Learners steer a small robot arm by a pistol grip under its hand, with the index finger in a loop above, and this part is that grip. It fits on a tongue that stands forward from the hand's flat front face: 16 mm wide and 15 high at the root, 14 long, corners cut by 4, narrowing 5° on every side, with a 1.5 mm fillet at its root and a 2.4 mm pilot hole along its axis. Taking the tongue's root centre as datum, the finger loop swings down to 15.9 mm above the axis, and the user can push sideways with 28 N at 30 mm below it; the grip must not work loose in daily indoor use, and 3,000 are made a year.

A grip that is rocked all day loosens on a straight peg, so I use the tongue's taper. The mortise has the same 5° sides but is 0.5 mm deeper and 0.1 mm smaller on each flank, and a 2.9 × 16 tapping screw pulls the grip home until the flanks bear. The screw passes a 3.5 mm floor and keeps about 11 mm of thread in the tongue. The mouth is widened to clear the root fillet. In a mortise of exactly the tongue's size, the grip's back would meet the hand's face just as the flanks touch: printed 0.05 mm loose on each side, it would need another 0.05 / tan 5° = 0.6 mm of travel, have none, and could rock. With 0.1 mm less on each side, the flanks bear 0.1 / tan 5° = 1.1 mm short of the hand's face, and in that loose print still 0.6 mm short. The mortise's cut corners are not drawn in with its flanks, so they stay clear and the flanks bear first.

The sideways push twists the joint with 28 N × 30 mm = 0.84 N m, and behind the mouth 5 mm of wall stands on each side of the tongue to take it.

The top stays 12.5 mm above the tongue's axis, 3.4 mm under the loop. The grip is 26 mm wide and about 82 tall, slants forward toward its foot, and has 7 mm rounded edges for the palm. It is printed in PLA on its side. Inside are closed cells behind 4.4 mm walls and 3 mm sides, with ribs close enough for the printer to bridge.

The part in CadQuery (millimetres):

```python
"""Handle. x is forward and z up; the centre of the tongue's root lies at (41, 0, -19.5)."""

import math

import cadquery as cq

LEAD_IN = 0.5
M3_BORE = 6
ST_CLEAR = 3.2
RIB = 0.9
CELL_R = 0.8
HANDLE_CELLS = (-88, -33)
HAND_FRONT = 41
ROOT_R = 1.5  # fillet at the root of the hand's tongue, which the mortise's mouth clears
TIGHT = 0.1  # the mortise is so much smaller than the tongue on each flank, which leaves the screw 1.1 mm of travel
HANDLE_HALF, HANDLE_TOP, HANDLE_ROUND, HANDLE_WALL = 13, -7, 7, 4.4
HANDLE = [(61, HANDLE_TOP), (71, -24, 60), (89, -55, 50), (92, -77, 10), (76, -91, 11), (60, -85, 11), (53, -60, 60), (51, -35, 12), (HAND_FRONT, -32)]
TENON, TENON_Z, HANDLE_FLOOR = (14, 16, 15, 4, 5), -19.5, 4  # a screw along the tenon draws the handle home on its taper

HANDLE_ROOT = (HAND_FRONT, 0, TENON_Z)
HANDLE_SCREW = (HAND_FRONT + TENON[0] + HANDLE_FLOOR, 0, TENON_Z)


def outline(corners):
    """A polygon through (u, v) or (u, v, radius) corners."""
    sketch = cq.Sketch().polygon([c[:2] for c in corners + corners[:1]])
    for u, v, radius in (c for c in corners if len(c) == 3):
        sketch = sketch.reset().vertices(cq.NearestToPointSelector((u, v, 0))).fillet(radius)
    return sketch.reset()


def teardrop(d, depth, at):
    """A hole along x that points toward the printer's up, +y, so that it needs no support."""
    r = d / 2
    k = r / math.sqrt(2)
    return (
        cq.Workplane("YZ", origin=at)
        .moveTo(k, k)
        .threePointArc((-r, 0), (k, -k))
        .lineTo(2 * k, 0)
        .close()
        .extrude(depth)
    )


def cells(corners, span, count, across, wall):
    """The room inside an outline's wall, parted by ribs into cells that the printer can bridge."""
    pitch = (span[1] - span[0] + RIB) / count
    width = pitch - RIB
    centres = [(span[0] + width / 2 + i * pitch, sum(across) / 2) for i in range(count)]
    inside = outline(corners).wires().val().offset2D(-wall - CELL_R)[0]
    room = (
        cq.Sketch()
        .push(centres)
        .rect(width - 2 * CELL_R, across[1] - across[0] - 2 * CELL_R)
        .reset()
        .face(inside, mode="i")
    )
    rounded = cq.Sketch()
    for cell in room.faces().vals():
        rounded = rounded.face(cell.outerWire().offset2D(CELL_R)[0])
    return rounded


def peg(size, at, grow=0, beyond=0):
    """A tapered peg with cut corners, along x."""
    length, width, height, corner, taper = size
    root = cq.Sketch().rect(width + 2 * grow, height + 2 * grow).vertices().chamfer(corner).reset()
    return cq.Workplane("YZ", origin=at).placeSketch(root).extrude(length + beyond, taper=taper)


def mortise(size, at):
    """The room for a tongue, tight on its flanks but not at its cut corners, with a mouth that clears the fillet at its root."""
    length, width, height, corner, taper = size
    room = peg((length, width, height, corner - 2 * TIGHT, taper), at, -TIGHT, LEAD_IN)
    return room.union(peg((ROOT_R + 0.5, width, height, corner, 45), at, ROOT_R))


side = [(HAND_FRONT - 9, HANDLE_TOP + 9), (HANDLE[0][0] - 5.3, HANDLE_TOP + 9), *HANDLE[1:-1], (HAND_FRONT - 9, HANDLE[-1][1] + 2)]
handle = (
    cq.Workplane("XZ", origin=(0, HANDLE_HALF, 0))
    .placeSketch(outline(side))
    .extrude(2 * HANDLE_HALF)
    .edges()
    .filter(lambda e: abs(e.Center().y) > 1 and e.Center().z < HANDLE_TOP + 8 and e.Center().x > HAND_FRONT - 8)
    .fillet(HANDLE_ROUND)
)
handle = handle.intersect(
    cq.Workplane("XY")
    .box(100 - HAND_FRONT, 2 * HANDLE_HALF, HANDLE_TOP + 100, centered=(False, True, False))
    .translate((HAND_FRONT, 0, -100))
)
handle = handle.cut(mortise(TENON, HANDLE_ROOT))
handle = handle.cut(cq.Workplane("YZ", origin=HANDLE_SCREW).circle(ST_CLEAR / 2).extrude(-HANDLE_FLOOR))
handle = handle.cut(teardrop(M3_BORE, 20, HANDLE_SCREW))  # way in for the screw's head, under the finger loop
room = cells([(c[1], c[0], *c[2:]) for c in side], HANDLE_CELLS, 4, (HAND_FRONT + 10, 100), HANDLE_WALL)
handle = handle.cut(
    cq.Workplane("ZX", origin=(0, 3 - HANDLE_HALF, 0)).placeSketch(room).extrude(2 * (HANDLE_HALF - 3))
)

result = handle
```
